Each wheel of a stand-on balancing transporter turns on a fixed steel axle, 16 mm across, which lies in a half-round groove under an aluminium chassis; this part presses up on a flat along the axle's underside, 9.3 mm wide and 6.5 mm below the axle's centre, and must hold it against 35 N m of motor torque either way and 2.3 kN pushing the wheel up at x = 167 mm, in road spray. With x from the machine's middle plane and y from the axle's centre, the flat runs from x = 84 to 127.5 mm, and four M8 threads open downward at x = 95 and 113, y = ±17, in a chassis face 6.3 mm below the axle's centre; their bolts are tightened to 6.5 N m, with thread lock. Neighbours leave x = 81 to 128 and y = ±35 free, and 40,000 pieces are needed a year.

A bolt at 6.5 N m pulls about 6.5 / (0.2 × 0.008) = 4.1 kN, so four give 16 kN. Acting at half the flat's width, 4.7 mm, that resists 76 N m, twice the motor's peak. The wheel's load tips the axle about the flat's outer end and pulls on the bolts with 2.3 × 39.5 / 23.5 = 3.9 kN, well within the 16 kN. The flat stands 0.2 mm proud of the chassis face, so a plain plate bears on the axle first and needs no step.

Thickness follows from bending. Two bolts pull 8.1 kN at 12.3 mm from the flat's edge, which is 100 N m. Over a length of 44 mm, an 8 mm plate sees 214 MPa; at 6 mm it would be 380 MPa, above the 355 MPa yield of S355.

At 40,000 a year the plate is pierced and blanked from strip, tumbled and zinc plated. It measures 44 × 60 mm. The 9 mm holes keep 8.5 mm of metal to every edge, more than the plate's thickness, which suits the punch.

The model, in FreeCAD:

```python
"""Axle clamp. x and y are measured as in the brief; z = 0 is the plate's underside, 14.5 mm below the axle's centre."""

import FreeCAD as App
import Part
from FreeCAD import Vector

CLAMP_X, CLAMP_HALF, CLAMP_T, CLAMP_R, CLAMP_HOLE = (82, 126), 30, 8, 5, 9  # its bolts take 6.5 N m
CLAMP_BOLTS = [(x, y) for x in (95, 113) for y in (-17, 17)]

plate = Part.makeBox(CLAMP_X[1] - CLAMP_X[0], 2 * CLAMP_HALF, CLAMP_T, Vector(CLAMP_X[0], -CLAMP_HALF, 0))
corners = [e for e in plate.Edges if e.BoundBox.ZLength > CLAMP_T / 2]
plate = plate.makeFillet(CLAMP_R, corners)
plate = plate.cut([Part.makeCylinder(CLAMP_HOLE / 2, CLAMP_T, Vector(x, y, 0)) for x, y in CLAMP_BOLTS])

result = plate
Part.show(result)
```
